This shaft turns a roll gripper through 90° and passes 350 N m from a vane actuator with a 22 mm square socket. Taking the front face of the first bearing as datum, two 30 × 62 mm ball bearings fill the 47.6 mm behind it, the socket opens at 53.5 mm and is 26 deep, the bearing housing's front face lies 4 mm ahead, with a 55 mm opening, and the gripper's 12 mm plate begins 17 mm ahead, with a 30.3 mm centre hole and six countersunk M8 screws on a 56 mm circle. Gripper and roll weigh 77 kg, centred about 80 mm ahead of the datum; it is an indoor machine, built 120 times a year.

The square is the weakest place. At 21.95 mm across, 350 N m shears it with about 160 MPa, more than mild steel stands before it yields, so I take quenched and tempered 42CrMo4. The overhung weight, 755 N, adds only some 70 N m at the front bearing.

A 76 mm flange, 10 mm thick, stands against the gripper's plate and has six M8 threads right through. It clears the housing by 3 mm. A 6 mm spigot, with 0.35 mm of play in the plate's hole, guides the plate on, and the countersunk screws centre it. Behind the flange a 38 mm collar passes through the housing's opening and bears on the first bearing's inner ring.

The 30 mm journal carries both bearings, and a groove 28.6 mm across and 1.6 wide takes a circlip behind them. The last 24 mm are turned to 28 mm before the square is milled there, so its corners stay round. At the journal's 30 mm they might not go in, as a standard 22 mm socket (ISO 5211) may measure only 28.2 mm across its corners. A 1 mm chamfer at the step leads the bearings on to the journal. Everything else is turned, but for the flange's six holes, which are drilled and tapped.

The part in build123d (millimetres):

```python
"""Tilt shaft. z runs toward the actuator from the root of the square; the first bearing's front face, the datum, lies at z = -53."""

import math
from build123d import *

def circle_of(pcd, count, start=0):
    return [(pcd / 2 * math.cos(a), pcd / 2 * math.sin(a)) for a in (math.radians(start + 360 * k / count) for k in range(count))]


PILOT_H = 6
PIN = 30
PIN_CAP = 38
TILT_BALL_W = 23.8
HOUSING_FRONT = -57
HOUSING_LIP = 4
SQUARE_SHANK = 21.95
SQUARE_CORNERS = 28  # the socket may have only 28.2
SHAFT_FLANGE, SHAFT_FLANGE_T, SHAFT_FRONT, SHAFT_SQUARE, SHAFT_END, SHAFT_SCREWS = 76, 10, -70, 0, 24, circle_of(56, 6, 0)
CLIP_GROOVE, CLIP_SLOT = 28.6, 1.6  # DIN 471, 30 x 1.5
HIGH = (Align.CENTER, Align.CENTER, Align.MAX)
CUT = Mode.SUBTRACT


def at(points, z=0, facing=Rot()):
    return [Pos(x, y, z) * facing for x, y in points]


def drill(places, d, depth):
    """Holes from faces; each place looks out of its face."""
    with Locations(*places):
        Cylinder(d / 2, depth, align=HIGH, mode=CUT)


def half_section(*points):
    """A turned outline through (diameter, z) or (diameter, z, chamfer)."""
    spots, line = [Vector(p[0] / 2, 0, p[1]) for p in points], []
    for k, (point, spot) in enumerate(zip(points, spots)):
        neighbours = spots[k - 1], spots[(k + 1) % len(spots)]
        line += [spot + (n - spot).normalized() * point[2] for n in neighbours] if len(point) > 2 else [spot]
    return Face(Wire.make_polygon(line))


TILT_BEARINGS = [HOUSING_FRONT + HOUSING_LIP + k * TILT_BALL_W for k in range(3)]

back, shoulder, clip = SHAFT_FRONT + SHAFT_FLANGE_T, TILT_BEARINGS[0], TILT_BEARINGS[2]
with BuildPart() as shaft:
    revolve(half_section((0, SHAFT_FRONT - PILOT_H), (PIN - 0.05, SHAFT_FRONT - PILOT_H, 1), (PIN - 0.05, SHAFT_FRONT), (SHAFT_FLANGE, SHAFT_FRONT, 0.5), (SHAFT_FLANGE, back, 0.5), (PIN_CAP, back), (PIN_CAP, shoulder), (PIN, shoulder),
                         (PIN, clip), (CLIP_GROOVE, clip), (CLIP_GROOVE, clip + CLIP_SLOT), (PIN, clip + CLIP_SLOT), (PIN, SHAFT_SQUARE - 1), (SQUARE_CORNERS, SHAFT_SQUARE), (SQUARE_CORNERS, SHAFT_END, 1), (0, SHAFT_END)), Axis.Z)
    with BuildSketch(Plane.XY.offset(SHAFT_SQUARE)):  # ISO 5211 square drive, 22 mm
        Circle(PIN)
        Rectangle(SQUARE_SHANK, SQUARE_SHANK, mode=CUT)
    extrude(amount=SHAFT_END - SHAFT_SQUARE, mode=CUT)
    drill(at(SHAFT_SCREWS, back), 8, SHAFT_FLANGE_T)

result = shaft.part
```
